A lamp's light must reach a collimating lens at the right distance and on the same axis. Your barrel holds that lens.

Datum: optical axis and the barrel's front face, z = 0, which sits on a plate.
- Plate: spigot 25.95 mm across, 2 long; three 2.9 holes on a 46.5 circle, one pointing straight up.
- Lamp holder: 21.9 shaft, entering 3 to 11 mm. Light spot at z = 0.1 in mid travel.
- Lens: 35 across, flat face to the lamp and 32.9 from the spot, edge 3 thick, centre 11.1 thick, 17 g.
- A threaded ring, M37 x 0.75 and 4 long, presses on the lens's domed face from z = 37.
- A bridge lies 20 below the axis from z = 0 to 16. Another block starts at z = 46. The housing is 27.8 from the axis at the sides and 26.8 above.

Pass at least 25 mm of beam without glare. 200 a year.

One axis for spigot, guide and lens suggests turning, so all three are bored in 6061-T6 bar and black anodised.

The lens shoulder is at z = 33: 33 − 0.1 = 32.9 from the spot. It opens 30, more than the beam asked for. The seat is 35.1, for 0.1 play. In front, a cone widens from the 22 guide bore to 30, outside the rays that reach the lens.

Behind the seat comes a relief 37.4 across and 1.6 wide, where the thread tool runs out, then M37 x 0.75 to the end. A length of 45 keeps the domed lens 0.9 inside the barrel and the barrel 1 off the next block.

The 52 collar holds the three M2.5 threads. It would run 6 into the bridge, so a flat 19 from the axis clears it by 1. Beyond the collar the tube narrows to 34, passes 3 above the bridge, and grows to 44 only round the lens.

CAD program (CadQuery, mm):

```python
"""Lens barrel, drawn upside down: +Y points down, to the bridge."""

import cadquery as cq

LEAD_IN = 0.5
GUIDE_D = 22
BARREL_PCD = 46.5
SPIGOT_D = 26
REGISTER_H = 2.3
BARREL_L, COLLAR_D, COLLAR_T, COLLAR_FLAT, TUBE_D, CELL_D, CELL_Z = 45, 52, 5, 19, 34, 44, 31
GUIDE_L, CONE_Z, STOP_D, SEAT_Z, SEAT_L, RELIEF_D, RELIEF_W = 15, 32, 30, 33, 2, 37.4, 1.6  # the lens ends 0.9 inside the cell
LENS_D = 35
LENS_PLAY = 0.1
RING_D = 37

seat_r, relief_z = (LENS_D + LENS_PLAY) / 2, SEAT_Z + SEAT_L
barrel = (
    cq.Workplane("XZ")
    .polyline([
        (SPIGOT_D / 2, 0), (COLLAR_D / 2, 0), (COLLAR_D / 2, COLLAR_T), (TUBE_D / 2, COLLAR_T),
        (TUBE_D / 2, CELL_Z), (CELL_D / 2, CELL_Z), (CELL_D / 2, BARREL_L), (RING_D / 2, BARREL_L),
        (RING_D / 2, relief_z + RELIEF_W), (RELIEF_D / 2, relief_z + RELIEF_W), (RELIEF_D / 2, relief_z),
        (seat_r + LEAD_IN, relief_z), (seat_r, relief_z - LEAD_IN), (seat_r, SEAT_Z), (STOP_D / 2, SEAT_Z),
        (STOP_D / 2, CONE_Z), (GUIDE_D / 2, GUIDE_L), (GUIDE_D / 2, REGISTER_H + LEAD_IN),
        (GUIDE_D / 2 + LEAD_IN, REGISTER_H), (SPIGOT_D / 2, REGISTER_H),
    ])
    .close()
    .revolve(360, (0, 0, 0), (0, 1, 0))
)

# the flat clears the bridge
flat = (
    cq.Workplane("XY")
    .box(COLLAR_D, COLLAR_D, COLLAR_T, centered=(True, False, False))
    .translate((0, COLLAR_FLAT, 0))
)
holes = (
    cq.Workplane("XY")
    .polarArray(BARREL_PCD / 2, -90, 360, 3)
    .circle(2.5 / 2)
    .extrude(COLLAR_T)
)

result = barrel.cut(flat).cut(holes)
```
